Front bearing seat of a 24,000 rpm router spindle. Z 0 is its lower face, on the axis; the slide face is at Y 78 and must be cleared.

Two 72 mm bearings and their spacer fill Z 2 to 52, pushed upward. The shaft above them is 56 mm across, with a 64 mm collar whose underside runs at Z 64.15. During tool release the shaft drops and presses down with 4.8 kN, which must bypass the bearings. The cutter adds 1,350 N radially.

A 104 mm cover, held by six M5 on a 92 circle (every 60° from X), clamps the outer rings at Z 2 and stops 0.1 mm short of Z 0. The housing starts at Z 52: 120 bore, eight M6 on 137 (30° and 60° from X per quadrant). A jacket rests at Z 64, located by a 4 mm pin at (0, 54.3). The dust hood uses six M6 on 172, at 0°, ±42°, 180° and 180 ±42°. Seal air enters at (−52.5, −42) above and leaves at (−33.9, −31.3) below. Yearly need: 400.

An aluminium seat would outgrow the steel bearing rings by about 0.03 mm over 40 K, so I use 42CrMo4, turned from hollow bar. Bearing seat, shoulder, lip and 119.98 mm spigot are ground together, which keeps shaft and motor on one axis.

The outer rings stop on a shoulder at Z 52. Above it a lip closes in to a 57 mm bore and ends at Z 64, 0.15 mm below the shaft's collar. When the shaft drops, the collar lands there on 665 mm², about 7 MPa.

The mounting flange is 186 mm across and 10 mm thick, with hood threads right through. Two flats, 132 mm apart, keep it 12 mm off the slide.

Seal air has to move inward, so a plugged cross drilling within the flange's thickness joins the upper hole to a 5 mm drilling down the nose.

CAD program (CadQuery, mm):

```python
"""Front flange."""

from math import cos, radians, sin
import cadquery as cq


def polar(radius, *angles):
    return [(radius * cos(radians(a)), radius * sin(radians(a))) for a in angles]


COVER_H = 12
NOSE_H = 52
FACE_Z = 135  # gauge length of the holder
COVER_Z = FACE_Z + 6
NOSE_Z = COVER_Z + COVER_H
SEAL_AIR = (-52.5, -42)
SEAT_D = 10
SEAT_DEPTH = 1.15
SEAL_ANGLE, SEAL_RUN = 210, 21.5  # the seal air crosses the flange between a hood screw and a flange screw
NOSE_R, FLANGE_R, FLANGE_T, FLANGE_FLAT = 52, 93, 10, 66
MOTOR_BORE, NOSE_TOP, NOSE_CIRCLE = 120, 64, 46
FRONT_BEARING = (50, 72, 12, 6.35, 21)
FRONT_BEARING_Z = NOSE_Z + 2
SPACER_H = 26
SPACER_Z, NOSE_BORE_R = FRONT_BEARING_Z + FRONT_BEARING[2], FRONT_BEARING[1] / 2
ABUTMENT_Z = SPACER_Z + SPACER_H + FRONT_BEARING[2]
NOSE_SHOULDER, NOSE_SHOULDER_R, NOSE_LIP_R = ABUTMENT_Z - NOSE_Z, 33.5, 28.5
SPIGOT_R = MOTOR_BORE / 2 - 0.01
COVER_SCREWS = polar(NOSE_CIRCLE, *range(0, 360, 60))
FLANGE_SCREWS = polar(68.5, 30, 60, 120, 150, 210, 240, 300, 330)
HOOD_SCREWS = polar(86, -42, 0, 42, 138, 180, 222)
NOSE_AIR, JACKET_PIN = [(SEAL_AIR[0] - x, SEAL_AIR[1] - y) for x, y in polar(SEAL_RUN, SEAL_ANGLE)], polar(54.3, 90)
NOSE_CROSS = dict(reach=48, z=NOSE_H - FLANGE_T / 2, d=4.2, depth=48, plug=5)


def drills(level, places, d, depth):
    """Drills standing on a level, upwards or, with a negative depth, downwards."""
    return cq.Workplane("XY", origin=(0, 0, level)).pushPoints(places).circle(d / 2).extrude(depth)


def cross_drill(reach, z, d, depth, plug):
    """A seal air cross drilling, tapped for its plug."""
    (x, y), (dx, dy) = NOSE_AIR[0], polar(1, SEAL_ANGLE)[0]
    rim = cq.Plane(origin=(x + reach * dx, y + reach * dy, z), xDir=(0, 0, 1), normal=(dx, dy, 0))
    bore = cq.Workplane(rim).circle(d / 2).extrude(-depth)
    return bore.union(cq.Workplane(rim).circle(plug / 2).extrude(-1.6 * plug))


# turned body, with its chamfers in the profile
flange = (
    cq.Workplane("XZ")
    .polyline([
        (NOSE_R - 0.5, 0), (NOSE_R, 0.5),
        (NOSE_R, NOSE_H - FLANGE_T),
        (FLANGE_R - 1, NOSE_H - FLANGE_T), (FLANGE_R, NOSE_H - FLANGE_T + 1),
        (FLANGE_R, NOSE_H - 1), (FLANGE_R - 1, NOSE_H),
        (SPIGOT_R, NOSE_H),
        (SPIGOT_R, NOSE_TOP - 0.5), (SPIGOT_R - 0.5, NOSE_TOP),
        (NOSE_LIP_R, NOSE_TOP),
        (NOSE_LIP_R, NOSE_SHOULDER + 1),
        (NOSE_SHOULDER_R, NOSE_SHOULDER + 1),
        (NOSE_SHOULDER_R, NOSE_SHOULDER),
        (NOSE_BORE_R, NOSE_SHOULDER),
        (NOSE_BORE_R, 0.5), (NOSE_BORE_R + 0.5, 0),
    ])
    .close()
    .revolve(360, (0, 0, 0), (0, 1, 0))
)

# flats
flange = flange.intersect(
    cq.Workplane("XY").box(3 * FLANGE_R, 2 * FLANGE_FLAT, NOSE_TOP, centered=(True, True, False))
)

flange = (
    flange
    # hood screws, M6 x 1
    .cut(drills(NOSE_H, HOOD_SCREWS, 6, -FLANGE_T))
    .cut(drills(NOSE_H, HOOD_SCREWS, 5, -(FLANGE_T + 3)))
    # flange screws
    .cut(drills(NOSE_H, FLANGE_SCREWS, 6.6, -FLANGE_T))
    # seal air and its O-ring seat
    .cut(drills(NOSE_H, [SEAL_AIR], 4, -6))
    .cut(drills(NOSE_H, [SEAL_AIR], SEAT_D, -SEAT_DEPTH))
    # jacket pin, reamed
    .cut(drills(NOSE_TOP, JACKET_PIN, 4, -8))
    .cut(drills(NOSE_TOP, JACKET_PIN, 3.8, -9))
    # cover screws, M5 x 0.8
    .cut(drills(0, COVER_SCREWS, 5, 12))
    .cut(drills(0, COVER_SCREWS, 4.2, 12 + 3 * 0.8))
    # seal air down the nose and across the flange
    .cut(drills(0, NOSE_AIR, 5, 49))
    .cut(cross_drill(**NOSE_CROSS))
)

result = flange
```
